A servo tilts a drone's camera through this connecting piece. Take the camera's drive pin as the datum: it is 2.4 mm across and ends in a lug 1.0 mm wide whose tip is 1.9 mm from the pin's centre. There is 1.7 mm between the camera's side and the lug. As the camera tilts, the lug points anywhere from straight ahead to straight down. The servo's arm has a 2.2 mm hole, 2.3 mm deep, 15 mm behind and 16.3 mm above the drive pin; both cranks are 5.5 mm long and stay parallel. The hole goes right through the arm, whose outer face is flush with the camera's side. On the way the piece passes a slot 2 mm wide, which starts 0.1 mm inboard of that side. At stall the servo pushes or pulls with about 5.4 N. It should go on without loose fasteners. Yearly need: 200,000.

The two pins are √(15² + 16.3²) = 22.15 mm apart, which fixes the length. I mould the link from acetal, because it runs dry on both pins.

It is 1.3 mm thick, to fit between camera and lug and through the slot, and 2.2 mm wide. Pushed with 5.4 N it would buckle only near 22 N.

One end is an eye with a 2.6 mm hole and a keyway for the lug. The keyway lines up with the lug only with the link turned far out of its place; in use it stays at least 47° away. So the link goes on with a twist and can't come off. The eye is 5.9 mm across, which leaves almost 1 mm beyond the keyway. The other end has a 2 mm pin, 2.4 mm long, that slides into the servo's arm. The slot's walls keep it there.

The part in FreeCAD (millimetres):

```python
"""Tilt link. Lies flat along x: an eye on the crank pin, and a pin in the horn. Its keyway passes the pin's lug only when it is turned far out of its range."""

import math
import FreeCAD as App
import Part
from FreeCAD import Vector

PLAY = 0.1  # a side, between mouldings that run or nest
TILT_AT = (65, 13.5)
SERVO_AT = (50, 29.8)
LEAD_IN = 0.3
CRANK_PIN_D = 2.4
CRANK_LUG = (1, 1.9)
LINK_T = 1.3
LINK_W = 2.2
LINK_EYE = 5.9
LINK_END = 4.6
LINK_PIN = (2, 2.4)


def dowels(places, d, root, tip):
    """Pins with a lead-in at the tip."""
    neck = tip - LEAD_IN
    shapes = []
    for x, y in places:
        shapes.append(Part.makeCylinder(d / 2, neck - root, Vector(x, y, root)))
        shapes.append(Part.makeCone(d / 2, d / 2 - LEAD_IN, LEAD_IN, Vector(x, y, neck)))
    return shapes


LINK_L = math.dist(TILT_AT, SERVO_AT)

# Outline: the bar's sides run into the round ends
side = LINK_W / 2
eye_x = math.sqrt((LINK_EYE / 2) ** 2 - side ** 2)
end_x = LINK_L - math.sqrt((LINK_END / 2) ** 2 - side ** 2)
outline = Part.Wire([
    Part.Arc(Vector(eye_x, side, 0), Vector(-LINK_EYE / 2, 0, 0), Vector(eye_x, -side, 0)).toShape(),
    Part.LineSegment(Vector(eye_x, -side, 0), Vector(end_x, -side, 0)).toShape(),
    Part.Arc(Vector(end_x, -side, 0), Vector(LINK_L + LINK_END / 2, 0, 0), Vector(end_x, side, 0)).toShape(),
    Part.LineSegment(Vector(end_x, side, 0), Vector(eye_x, side, 0)).toShape(),
])

# Crank pin hole with its keyway
hole_r = CRANK_PIN_D / 2 + PLAY
key_x = CRANK_LUG[0] / 2 + PLAY
key_y = -(CRANK_LUG[1] + PLAY)
mouth_y = -math.sqrt(hole_r ** 2 - key_x ** 2)
keyhole = Part.Wire([
    Part.Arc(Vector(key_x, mouth_y, 0), Vector(0, hole_r, 0), Vector(-key_x, mouth_y, 0)).toShape(),
    Part.LineSegment(Vector(-key_x, mouth_y, 0), Vector(-key_x, key_y, 0)).toShape(),
    Part.LineSegment(Vector(-key_x, key_y, 0), Vector(key_x, key_y, 0)).toShape(),
    Part.LineSegment(Vector(key_x, key_y, 0), Vector(key_x, mouth_y, 0)).toShape(),
])

link = Part.Face(outline).extrude(Vector(0, 0, LINK_T))
link = link.cut(Part.Face(keyhole).extrude(Vector(0, 0, LINK_T)))
link = link.multiFuse(dowels([(LINK_L, 0)], LINK_PIN[0], LINK_T, LINK_T + LINK_PIN[1]))

result = link.removeSplitter()
Part.show(result)
```
